Job: keep a cleaning robot's half-round bumper on its chassis, and limit and guide its travel of 3 back and 1.5 to either side.

Datum is the robot's centre at floor level, X forward. The chassis flange lies between Z 22 and 24. At the nose its edge is at X 131.5, and the wall below it has a radius of 123.5. On each side the flange has a notch, open outward, from X 7 to X 14. The notch's inner flank runs from Y 126.5 at X 14 to Y 123.5 at X 8.

The bumper's inside radius is 135.4 here and its lower edge is at Z 16. Six bosses for 2.2 tapping screws end at Z 21.8, on radius 132.4 at ±13, ±56 and ±76 degrees. They pass through notches of their own in the flange, which leave them free throughout the travel. Beside them the bumper's shoes reach over the flange and end at Z 24.2.

The 1.4 kg robot hits furniture at 0.23 m/s, and springs resist with about 2 N. The bumper must come off for repair. Quantity: 60,000 a year.

A flat half-ring screwed under the bumper can trap the flange, and two pins on it can do all the guiding. Moulding makes both in one piece, in ABS.

The strip is 2 thick, from Z 19.8 to 21.8, so it runs 0.2 below the flange and stays hidden behind the bumper's edge. At the nose it reaches 4.4 under the flange. Its inner edge is cut from two arcs, set 3 forward and 1.5 to each side, so it clears the chassis wall throughout the travel.

The pins are 4 across, at X 12, Y ±128. In the notch's 7 mm they move exactly 3. At rest the slanting flanks centre them; pushed back, they gain room to move aside.

An impact brings 37 mJ, of which the springs take 6. If the plastic gives 0.5, the peak is 124 N. All on one pin, 1.2 above its root, that bends it with 24 MPa.

CAD program (CadQuery, mm):

```python
"""Bumper strip."""

import math
import cadquery as cq

WALL = 2
SMALL_CLEAR = 2.5
SIDES = (1, -1)  # left, right
BODY_R = 137.5
FLANK_DRAFT = 0.7
BUMPER_LOW = 16
BUMPER_END, BUMP, SWAY = 3.6, 3, 1.5  # X of its rear ends, travel backward and to each side
DISH_R = 122
FLANGE_LOW = 22
STRIP_SCREW_R = 132.4
STRIP_SCREW_ANGLES = (-76, -56, -13, 13, 56, 76)
GUIDE_X, GUIDE_Y, GUIDE_D = 12, 128, 4


def polar(r, angle):
    return r * math.cos(math.radians(angle)), r * math.sin(math.radians(angle))


def leaning(r, z0, z):
    """Radius at height z of a flank that has radius r at z0."""
    return r - (z - z0) * math.tan(math.radians(FLANK_DRAFT))


STRIP_SCREWS = [polar(STRIP_SCREW_R, a) for a in STRIP_SCREW_ANGLES]


def bumper_inside(z):
    return leaning(BODY_R - WALL, BUMPER_LOW, z)


def both_sides(places):
    return [(x, s * y) for x, y in places for s in SIDES]


def make_bumper_strip():
    """Screwed under the bumper, it reaches below the chassis flange; its two pins run in the flange's notches."""
    top = FLANGE_LOW - 0.2
    base = cq.Workplane("XY", origin=(0, 0, top - WALL))
    strip = base.circle(bumper_inside(top) - 0.2).extrude(WALL)
    for x, y in both_sides([(BUMP, SWAY)]):
        dish = (
            cq.Workplane("XY", origin=(0, 0, top - WALL - 1))
            .center(x, y)
            .circle(DISH_R + 2.1)
            .extrude(WALL + 2)
        )
        strip = strip.cut(dish)
    front = cq.Workplane("XY", origin=(BUMPER_END + 1, 0, top - WALL - 1)).box(
        150, 300, WALL + 2, centered=(False, True, False)
    )
    return (
        strip.intersect(front)
        .copyWorkplane(cq.Workplane("XY", origin=(0, 0, top)))
        .pushPoints(both_sides([(GUIDE_X, GUIDE_Y)]))
        .circle(GUIDE_D / 2)
        .extrude(WALL + 0.4)
        .pushPoints(STRIP_SCREWS)
        .hole(SMALL_CLEAR, WALL)
    )


result = make_bumper_strip()
```
